Lid over the moving head of a baking press. It keeps steam and hands off the heaters' wiring and comes off for service. x is from the middle, y from the machine's front, z from the bench, head raised.

- Inner shell to cover: 301.6 mm wide, y 91.2 to 344.5, top edge z 552.
- Handle necks, 16 mm in diameter, stand out of the front at x ±63, z 535, and stay in place when the lid is removed upward.
- M4 threads behind the front wall at x 0, ±118, z 536.
- Hinge bar along the back: rear face y 345, z 509 to 521. An M4 screw comes through it from the front at x 0, z 515.
- Cable bush in the top at x −139, y 125: hole 15.9 mm, flats 14.3 mm apart.
- The head moves in a recess 314 mm wide.
- Steam, oil, daily wiping. 300 a year.

Lifting straight off decides the shape: a shallow box, open below, of 1.2 mm stainless 304, laser cut and folded with open corners.

It is 305 mm wide, with 0.5 mm of play over the shell on each side and 4.5 mm to the recess. Front and side walls are 29 mm high and lap the shell by 24 mm. The back wall is 50 mm high, so it also covers the hinge bar and ends 2 mm below it. A clinch nut on the outside of that wall takes the screw that comes through the bar. The nut is the reason for the 2 mm: in a wall that ends level with the bar, the centre of its hole is only 6 mm from the lower edge, about 1 mm less than an M4 clinch nut needs. The edge can then bulge as the nut is pressed in, and the nut holds badly. The longer wall leaves 8 mm there.

Two notches, 17 mm wide and open at the bottom, let the front wall pass down over the 16 mm handle necks, so the handle need not be touched. Three 4.5 mm holes in front take the other screws. The hole in the top has flats to match the bush, which keep the cable from twisting.

CAD program (FreeCAD, mm):

```python
"""Head cover."""

import math

import FreeCAD as App
import Part
from FreeCAD import Vector

SHEET = 1.2  # also the inside bend radius
CLEAR = {3: 3.4, 4: 4.5, 5: 5.5, 6: 6.6, 8: 9}  # clearance holes
CLINCH_HOLE = 5.4  # M4 self-clinching nut of type SP, for annealed stainless sheet from 1 thick and to 90 HRB
BUSH_HOLE = 15.9
BUSH_FLATS = 14.3
HEAD_Z, HEAD_H, HEAD_HALF, HEAD_Y = 521, 36, 152.5, 90
SKIRT_H = 29
HANDLE_X = 63
HANDLE_Z = 535
NECK_D = 16
DOUBLER_Z = 536
HEAD_BACK, BAR_W, BAR_T = 345, 40, 12
BACK_DROP = 2  # back wall below the hinge bar; leaves 8 from the clinch nut's centre to the edge
PIVOT_Z = HEAD_Z - BAR_T / 2
HEAD_BUSH = (-139, 125, HEAD_Z + HEAD_H)
HEAD_SCREW_X = (-118, 0, 118)


def flange(length, height):
    """A flange that folds to -z from an edge along y; the sheet lies at -x, under z = 0."""
    y = -length / 2

    def point(x, z):
        return Vector(x, y, z)

    def bend(radius):
        """The middle of a bend's arc."""
        d = radius * math.sqrt(0.5)
        return point(-2 * SHEET + d, -2 * SHEET + d)

    profile = Part.Wire([
        Part.makeLine(point(-4 * SHEET, 0), point(-2 * SHEET, 0)),
        Part.Arc(point(-2 * SHEET, 0), bend(2 * SHEET), point(0, -2 * SHEET)).toShape(),
        Part.makeLine(point(0, -2 * SHEET), point(0, -height)),
        Part.makeLine(point(0, -height), point(-SHEET, -height)),
        Part.makeLine(point(-SHEET, -height), point(-SHEET, -2 * SHEET)),
        Part.Arc(point(-SHEET, -2 * SHEET), bend(SHEET), point(-2 * SHEET, -SHEET)).toShape(),
        Part.makeLine(point(-2 * SHEET, -SHEET), point(-4 * SHEET, -SHEET)),
        Part.makeLine(point(-4 * SHEET, -SHEET), point(-4 * SHEET, 0)),
    ])
    return Part.Face(profile).extrude(Vector(0, length, 0))


def tray(width, length, front, sides, back):
    """A tray under z = 0, open downwards, with four walls of these heights and relieved, open corners."""
    corner, gap = 3 * SHEET, 0.5
    box = Part.makeBox(
        width - 2 * corner, length - 2 * corner, SHEET,
        Vector(corner - width / 2, corner - length / 2, -SHEET),
    )
    walls = [
        (0, width, length, sides, 0),
        (180, width, length, sides, 0),
        (90, length, width, back, SHEET + gap),
        (270, length, width, front, SHEET + gap),
    ]
    for angle, across, along, height, inset in walls:
        skirt = Part.makeBox(
            SHEET, along - 2 * inset, height - corner,
            Vector(-SHEET, inset - along / 2, -height),
        )
        wall = flange(along - 2 * corner, height).fuse(skirt).removeSplitter()
        wall = wall.translated(Vector(across / 2, 0, 0)).rotated(Vector(0, 0, 0), Vector(0, 0, 1), angle)
        box = box.fuse(wall)
    return box.removeSplitter()


def bush_hole(origin):
    """For a strain relief bush; its flats keep the cord from twisting."""
    r, y = BUSH_HOLE / 2, BUSH_FLATS / 2
    x = math.sqrt(r**2 - y**2)
    profile = Part.Wire([
        Part.Arc(Vector(x, -y, 0), Vector(r, 0, 0), Vector(x, y, 0)).toShape(),
        Part.makeLine(Vector(x, y, 0), Vector(-x, y, 0)),
        Part.Arc(Vector(-x, y, 0), Vector(-r, 0, 0), Vector(-x, -y, 0)).toShape(),
        Part.makeLine(Vector(-x, -y, 0), Vector(x, -y, 0)),
    ])
    return Part.Face(profile).extrude(Vector(0, 0, -SHEET)).translated(Vector(*origin))


def notch(x):
    """A notch in the front wall, open downwards, with a round top at the handle's height."""
    r = (NECK_D + 1) / 2
    low = HANDLE_Z - 20
    left, right = Vector(x - r, HEAD_Y, HANDLE_Z), Vector(x + r, HEAD_Y, HANDLE_Z)
    low_left, low_right = Vector(x - r, HEAD_Y, low), Vector(x + r, HEAD_Y, low)
    profile = Part.Wire([
        Part.makeLine(low_left, low_right),
        Part.makeLine(low_right, right),
        Part.Arc(right, Vector(x, HEAD_Y, HANDLE_Z + r), left).toShape(),
        Part.makeLine(left, low_left),
    ])
    return Part.Face(profile).extrude(Vector(0, SHEET, 0))


back = HEAD_BACK + SHEET
cover = tray(2 * HEAD_HALF, back - HEAD_Y, SKIRT_H, SKIRT_H, HEAD_H + BAR_T + BACK_DROP).translated(
    Vector(0, (HEAD_Y + back) / 2, HEAD_Z + HEAD_H)
)

# notches round the handle's posts
notches = [notch(x) for x in (-HANDLE_X, HANDLE_X)]
head_screws = [
    Part.makeCylinder(CLEAR[4] / 2, 3, Vector(x, HEAD_Y, DOUBLER_Z), Vector(0, 1, 0))
    for x in HEAD_SCREW_X
]
clinch_nut = Part.makeCylinder(CLINCH_HOLE / 2, 3, Vector(0, back, PIVOT_Z), Vector(0, -1, 0))

result = cover.cut(notches + [bush_hole(HEAD_BUSH)] + head_screws + [clinch_nut]).removeSplitter()
Part.show(result)
```
